Design the carrier for a belt-drive motor under the deck of a wafer handling unit. It hangs from two fixed legs and must let the belt be tensioned.

Positions are from the driven spindle's axis, y toward the motor; heights from the legs' lower ends.

- Legs: 12.7 thick, centred at x ±43, from y 50 to 100. Each has M5 threads in its lower end at y 62 and 88.
- Motor: NEMA 23, standing on the carrier with its shaft down, nominally at y 103. Pilot 38.1, four holes on a 47.14 square.
- Adjustment: at least 1.5 mm each way along y, without twisting, and held while the screws are tightened.
- Belt pull toward the spindle: up to 200 N. Motor mass about 1 kg.
- A bearing flange of 82 mm diameter surrounds the spindle at this level.
- 200 a year.

The tray is milled from one block of 6061-T6, so that motor face, guide and tensioning lugs keep their places to each other.

A 6 mm floor lies against the legs' lower ends. It has a 38.2 mm bore for the pilot and four M4 threads for the motor. Four slots for the M5 leg screws allow 2 mm each way.

To guide the tray as it slides, the front wall is 72.9 wide and runs between the legs' inner faces, 73.3 apart, with 0.2 mm each side. Only 6 mm of it lies between the legs, too little to keep the tray square alone: with the 0.25 mm of side play at the rear leg screws, 38 mm further back, the tray can still turn by 0.45 / 38 = 0.012, or 0.7°. At the rear two lugs rise beyond the legs. A jack screw through each pushes on the leg's rear face, draws the tray away from the spindle and holds the tension while the M5 screws are tightened. The two jack screws, 86 apart, also set the tray square: they are turned until both lugs stand equally far from their legs, 20 mm in the nominal position.

Each lug takes 100 N at 11.5 mm above the floor. On its 13 x 13 root that is 1150 / 366 = 3 MPa. The front edge, at y 43, leaves 2 mm to the bearing flange in the nominal position.

The model, in OpenSCAD:

```openscad
// Motor tray. z = 0 is the floor's underside; the legs' lower ends are at z = 6.

$fn = 96;
eps = 0.01;

SIDES = [-1, 1];

// Distance between the axes of two toothed pulleys under an endless belt.
function belt_centres(pitch, teeth, large, small) =
    let (straight = pitch * (teeth - (large + small) / 2),
         step = pitch * (large - small) / (2 * PI))
    settle(straight / 2, step, straight / 2, 40);

function settle(half, step, centres, rounds) =
    rounds == 0 ? centres :
    let (lean = asin(step / centres))
    settle(half, step, (half - step * lean * PI / 180) / cos(lean), rounds - 1);

BAR = 12.7;
CLEAR_M5 = 5.5;
HTD3_PITCH = 3;
SWING_TEETH = [141, 112, 20];  // belt, large pulley, small pulley
SWING_MOTOR_Y = belt_centres(HTD3_PITCH, SWING_TEETH[0], SWING_TEETH[1], SWING_TEETH[2]);
NEMA23_HOLES = 47.14;
NEMA23_PILOT = 38.1;
TRAY_Z = 68;
TRAY_FLOOR = 6;
TRAY_H = 27;
TRAY_HALF = 49.5;
TRAY_Y = [43, 133];
TRAY_LUG = 13;
TRAY_BORE = NEMA23_PILOT + 0.1;
LEG_X = 43;
LEG_Y = 75;
LEG_SCREW_PITCH = 26;
LEG_SLOT = 4;  // between the centres of a slot's ends
JACK_Z = 85.5;

front = TRAY_Y[0];
rear = TRAY_Y[1];

function about(size, middle = 0) = [middle - size / 2, middle + size / 2];

module block(xs, ys, zs) {
    translate([xs[0], ys[0], zs[0]])
        cube([xs[1] - xs[0], ys[1] - ys[0], zs[1] - zs[0]]);
}

module through(d, depth) {
    translate([0, 0, -eps])
        cylinder(d = d, h = depth + 2 * eps);
}

module slot(length, d, depth) {
    hull()
        for (side = SIDES)
            translate([0, side * length / 2, 0])
                through(d, depth);
}

difference() {
    union() {
        block(about(2 * TRAY_HALF), TRAY_Y, [0, TRAY_FLOOR]);
        // front wall, guided between the legs
        block(about(2 * LEG_X - BAR - 0.4), [front, front + TRAY_LUG], [0, TRAY_H]);
        for (side = SIDES)
            block(about(TRAY_LUG, side * LEG_X), [rear - TRAY_LUG, rear], [0, TRAY_H]);
    }

    for (side = SIDES)
        translate([side * LEG_X, rear, JACK_Z - TRAY_Z])
            rotate([90, 0, 0])
                through(5, TRAY_LUG);

    // NEMA 23 face
    translate([0, SWING_MOTOR_Y, 0]) {
        through(TRAY_BORE, TRAY_FLOOR);
        for (x = SIDES, y = SIDES)
            translate([x * NEMA23_HOLES / 2, y * NEMA23_HOLES / 2, 0])
                through(4, TRAY_FLOOR);
    }

    // slots for the belt's tension
    for (x = SIDES, y = SIDES)
        translate([x * LEG_X, LEG_Y + y * LEG_SCREW_PITCH / 2, 0])
            slot(LEG_SLOT, CLEAR_M5, TRAY_FLOOR);
}
```
